At each end of a motor's magnet rotor a ring must close off the core and offer a plane for balancing; the rotor weighs about 3.5 kg and turns at 2,500 rpm. Measured from the core's end face, 6 mm of shaft is free, ground to 32 r6. The magnets end 0.5 mm inside that face, and four pegs, 3 mm wide and 0.3 mm high, stand out of it on a 25 mm radius, 90 degrees apart. The rotor must enter a 70 mm bore. It may reach 130 °C, and nothing may come loose. 12,000 are needed yearly.

A steel ring this close to the magnets would bridge their poles, so I use aluminium, 6061-T6, turned and bored from bar in one chucking.

Heat is the risk, since aluminium grows away from the steel shaft by about 0.0004 mm a kelvin on 32 mm. From 20 to 130 °C that costs 0.043 mm. The bore is 31.96 H7, which gives 0.05 to 0.09 mm of interference on the seat, so it stays tight. The hoop stress at the tightest fit is less than 0.09 / 32 x 70,000 = 197 MPa, under the alloy's yield.

The ring is 6 mm thick and 66 mm across, clear of the 70 mm bore. Eight 5 mm holes lie on the 25 mm radius: four clear the pegs, and all can take balancing weights. A steel slug filling one weighs 0.9 g and corrects about 23 g mm. Chamfers of 0.5 mm ease it onto the seat.

The model, in build123d:

```python
"""Balance ring."""

import math
from build123d import *

LEAD_IN = 0.5
CORE_SEAT = 32
CORE_FIT, RING_FIT = 0.05, 0.09  # the seat is ground to r6; the core packs and the balance rings are shrunk on it
RING_D, RING_T, RING_HOLE, RING_HOLE_R = 66, 6, 5, 25
RING_BORE = CORE_SEAT + CORE_FIT - RING_FIT


def polar(r, angle):
    return r * math.cos(math.radians(angle)), r * math.sin(math.radians(angle))


def slope(angle):
    return math.tan(math.radians(angle))


RING_HOLES = [polar(RING_HOLE_R, k * 45) for k in range(8)]


def section(points):
    """A half section (radius, z), to revolve about Z."""
    with BuildSketch(Plane.XZ) as sketch:
        Polygon(*points, align=None)
    return sketch.sketch


def pins(spots, d, z0, z1, draft=0):
    """Round pins, bosses or holes from z0 to z1: d at z0, growing by the draft toward z1."""
    r0, r1 = d / 2, d / 2 + abs(z1 - z0) * slope(draft)
    pin = Solid.revolve(section([(0, z0), (r0, z0), (r1, z1), (0, z1)]).face(), 360, Axis.Z)
    return [Pos(*spot) * pin for spot in spots]


def tube(bore, d, length):
    with BuildPart() as part:
        with BuildSketch():
            Circle(d / 2)
            Circle(bore / 2, mode=Mode.SUBTRACT)
        extrude(amount=length)
    return part.part


with BuildPart() as part:
    add(tube(RING_BORE, RING_D, RING_T))
    chamfer(part.edges().filter_by(GeomType.CIRCLE), LEAD_IN)
    add(pins(RING_HOLES, RING_HOLE, 0, RING_T), mode=Mode.SUBTRACT)

result = part.part
```
